In a servo drive, a fan blows about 20 m³/h upward between the fins of a heat sink, but the channels are open along the fins' tips and the air would escape sideways. Close them, and give the braking resistor a seat that passes its 10 W or so on to the fins. Measured back from the drive's front face and up from the case's bottom, six fins stand at a pitch of 9.3 mm from 120.4 to 166.9 mm, and their tips end 157 mm up. The fan's air duct hands over at 45 mm. Bosses with M3 threads, flush with the tips, lie at (139, 51) and (139, 141); the resistor's foot, 40 × 100 mm, screws down on the same two. A post 7 mm thick passes through at (166.9, 86). Production is 10,000 a year.

The guide is a plain flat plate, because the fin tips already lie in one plane. Aluminium 5052 is chosen over plastic since the resistor's heat must cross it; at 1.5 mm thick it also spreads that heat sideways to the sixth fin, which the resistor does not cover. It is pierced and blanked in one die.

At 49.4 × 112 mm it covers both outer fins and runs from the fan's duct to the end of the tips, so all five channels between the fins are shut over that length.

Two 3.4 mm holes take the resistor's own screws, which clamp resistor, plate and bosses together, so the plate needs no fastening of its own.

The post gets a slot 8.4 mm wide, open to the rear edge. It leaves 0.7 mm round the post, a small leak beside the last fin.

CAD program (build123d, mm):

```python
"""Air guide. It lies on the tips of the fins and passes them the heat of the braking resistor.

It is drawn flat, with z = 0 on the tips: x runs back from the drive's front face and y up from the case's bottom. The comments below call these two y and z, as in the drive.
"""

from build123d import *

FIN_Y = [120.4 + 9.3 * k for k in range(6)]
CASE_SCREWS = {-1: (164.5, 86), 1: (FIN_Y[-1], 86)}  # y, z: one in each side cover, so that the case opens only with a tool
CASE_POST_HOLE = 8.4
AIR_GUIDE = (119, 168.4, 45, 157)  # y and z limits of the plate that shuts the fins' channels
AIR_GUIDE_T = 1.5
RESISTOR = (100, 40, 8, 90)  # long, wide, thick, hole pitch
RESISTOR_AT = (FIN_Y[2], 96)


def panel(plane, u0, u1, v0, v1, radius=0):
    """A rectangle between limits."""
    with BuildSketch(plane) as sketch:
        with Locations(((u0 + u1) / 2, (v0 + v1) / 2)):
            if radius:
                RectangleRounded(abs(u1 - u0), abs(v1 - v0), radius)
            else:
                Rectangle(abs(u1 - u0), abs(v1 - v0))
    return sketch.sketch


CUT = Mode.SUBTRACT
RESISTOR_SCREWS = [(RESISTOR_AT[0], RESISTOR_AT[1] + way * RESISTOR[3] / 2) for way in (-1, 1)]


def air_guide_shape():
    y, z = CASE_SCREWS[1]
    with BuildSketch() as shape:
        add(panel(Plane.XY, *AIR_GUIDE, 2))
        with Locations((y + CASE_POST_HOLE / 2, z)):
            SlotCenterToCenter(CASE_POST_HOLE, CASE_POST_HOLE, mode=CUT)
        with Locations(*RESISTOR_SCREWS):
            Circle(1.7, mode=CUT)
    return shape.sketch


with BuildPart() as guide:
    extrude(air_guide_shape(), AIR_GUIDE_T)

result = guide.part
```
